Links a camera gimbal's roll motor to the rod it hangs from, under a quadcopter.

- Datum: the roll axis, in the plane of the motor's rear face; y up, distances aft positive.
- Motor: 25 mm across, ahead of the datum plane, with four M2 threads on an 8 mm square and a 7 mm bore.
- Rod: upright, aluminium, 7 mm across, with a flat that faces aft 0.8 mm behind the datum plane. It runs from y = 14.5 up to a collar at y = 36.5. Two M2 threads enter the flat at (0.8, 29) and (-0.8, 18.5).
- Load: 0.15 kg, centred 40 mm ahead; in the hardest climb 3 N and 0.12 N m.
- The motor must not twist on the rod, or the camera looks to one side.
- Outdoors, -10 to 50 °C; 10,000 a year.

This piece has to be stiff and hold two directions true to each other, so I mould it in glass-filled nylon as one foot with a stem.

The foot is a 25 mm disc, 3 mm thick, that matches the motor. A 6.8 mm pilot enters the motor's bore and centres it, and four M2 screws sink into counterbores from behind.

The stem is 9.6 mm wide. A channel in its front takes the rod's flat, with 2.2 mm of floor behind it and a cheek on either side, 0.1 mm clear of the rod. Flat and cheeks together stop any twist, and two screws pull the rod home and carry the load. The cheeks also stiffen the stem.

The weakest place is just above the motor, where the cheeks have ended: about 10 x 3 mm, or 15 mm³, under 0.12 N m, makes some 8 MPa. The mould parts at the motor's face, and its core forms the channel without a slide.

The model, in build123d:

```python
"""Gimbal post. Origin on the roll axis in the post's own rear face, 3 mm behind the motor's; y is up, z aft."""

import math
from build123d import *

SEAM = 142  # height above the floor of the seam between the quadcopter's two shells
BELLY = -42
SMALL_T = 1
M2_CLEAR = 2.3
STANDOFF = 5
PLATE_T = 1.5
DAMPER_GAP = 6
TOP_PLATE_Z = SEAM + BELLY - 2 * STANDOFF - SMALL_T - PLATE_T
LOW_PLATE_Z = TOP_PLATE_Z - DAMPER_GAP - PLATE_T
ROLL_Z = 42
POST_FOOT, POST_HALF, POST_FLOOR, POST_SINK = 3, 4.8, 2.2, (1.5, 0.9)
HANGER_D = 7
COLLAR_H = 1.5
POST_TOP, POST_GAP = LOW_PLATE_Z - COLLAR_H - ROLL_Z - 0.1, HANGER_D / 2 + 0.1
HANGER_SCREWS = [(0.8, -9), (-0.8, -19.5)]
GIMBAL_MOTOR_D = 25
GIMBAL_HOLES = [(x, y) for x in (-4, 4) for y in (-4, 4)]


def outline(corners, z=0):
    """A closed wire through corners (x, y) or (x, y, radius)."""
    edges, ends = [], []
    for before, corner, after in zip([corners[-1], *corners], corners, [*corners[1:], corners[0]]):
        p = Vector(*corner[:2], z)
        a, b = ((Vector(*q[:2], z) - p).normalized() for q in (before, after))
        r, half = corner[2] if len(corner) > 2 else 0, math.radians(a.get_angle(b)) / 2
        ends.append((p + a * (r / math.tan(half)), p + (a + b).normalized() * (r / math.sin(half) - r) if r else None, p + b * (r / math.tan(half))))
    for (start, middle, end), following in zip(ends, [*ends[1:], ends[0]]):
        if middle is not None:
            edges.append(Edge.make_three_point_arc(start, middle, end))
        edges.append(Edge.make_line(end, following[0]))
    return Wire(edges)


def inset(corners, by, shrink=0):
    """Corners, which run anticlockwise, with each side moved in by its amount, and radii less by shrink."""
    by, moved = by if isinstance(by, list) else [by] * len(corners), []
    for k, corner in enumerate(corners):
        a, b = ((Vector(q[:2]) - Vector(p[:2])).normalized() for p, q in ((corners[k - 1], corner), (corner, corners[(k + 1) % len(corners)])))
        p = Vector(corner[:2]) + (b * by[k - 1] - a * by[k]) / a.cross(b).Z
        moved.append((p.X, p.Y, *(r - shrink for r in corner[2:])))
    return moved


def drafted(corners, z0, z1, lean, shrink=0):
    """A prism on corners at z0 whose sides lean in toward z1, where its radii are less by shrink; lean is one angle, or one for each side."""
    leans = lean if isinstance(lean, list) else [lean] * len(corners)
    return Solid.make_loft([outline(corners, z0), outline(inset(corners, [abs(z1 - z0) * math.tan(math.radians(a)) for a in leans], shrink), z1)], ruled=True)


def oblong(x0, x1, y0, y1, *radius):
    x0, x1, y0, y1 = *sorted((x0, x1)), *sorted((y0, y1))
    return [(x0, y0, *radius), (x1, y0, *radius), (x1, y1, *radius), (x0, y1, *radius)]


def flipped(corners, sx=1, sy=1):
    return [(sx * c[0], sy * c[1], *c[2:]) for c in corners][::sx * sy]


def pin(at, d, z0, z1, lean=0.5):
    """A boss or core pin, d across at z0, that narrows toward z1."""
    plane = Plane((*at, z0), z_dir=(0, 0, z1 - z0))
    return Solid.make_cone(d / 2, d / 2 - abs(z1 - z0) * math.tan(math.radians(lean)), abs(z1 - z0), plane) if lean else Solid.make_cylinder(d / 2, abs(z1 - z0), plane)


def post_holes():
    """Place and depth of each counterbore."""
    return [(at, POST_SINK[0]) for at in GIMBAL_HOLES] + [((x, LOW_PLATE_Z + z - ROLL_Z), POST_SINK[1]) for x, z in HANGER_SCREWS]


def post_channel():
    """Takes the hanger's flat."""
    return drafted(oblong(-POST_GAP, POST_GAP, GIMBAL_MOTOR_D / 2 + 1.2, POST_TOP + 1), -POST_FOOT, -POST_FLOOR, 2)


top, r = POST_TOP, GIMBAL_MOTOR_D / 2
side = [(r, -r, r - 0.1), (r, 5.5, r - 0.1), (POST_HALF, 14.5, 6), (POST_HALF, top)]
with BuildPart() as post:
    with BuildSketch(Plane.XY.offset(-POST_FOOT)):
        add(Face(outline(side + flipped(side, -1, 1))))
    extrude(amount=POST_FOOT)
    fillet([e for e in post.edges().group_by(Axis.Z)[-1] if e.center().Y < top - 0.1], 1.3)
    add([drafted(oblong(sx * POST_GAP, sx * POST_HALF, r + 1.2, top), -POST_FOOT, -7.6, 1) for sx in (1, -1)])  # cheeks beside the hanger
    add([drafted(oblong(sx * 3.1, sx * 4.1, r - 1.5, top - 0.5), -0.4, 0.5, 5) for sx in (1, -1)] + [pin((0, 0), 2, -0.1, 0.4, 20)])  # edge ribs and the pip on the axis
    add([drafted(oblong(sx * 1.6, sx * (r + 1), -0.35, 0.35), 0.1, -0.3, 15) for sx in (1, -1)], mode=Mode.SUBTRACT)  # line across the foot
    add(post_channel(), mode=Mode.SUBTRACT)
    add(pin((0, 0), 6.8, -POST_FOOT, -POST_FOOT - 0.7, 5))  # pilot in the motor's bore
    add([pin(at, 4.4, -sink, 1, -1) for at, sink in post_holes()] + [pin(at, M2_CLEAR, -POST_FOOT, 0, -0.5) for at, _ in post_holes()], mode=Mode.SUBTRACT)

result = post.part
```
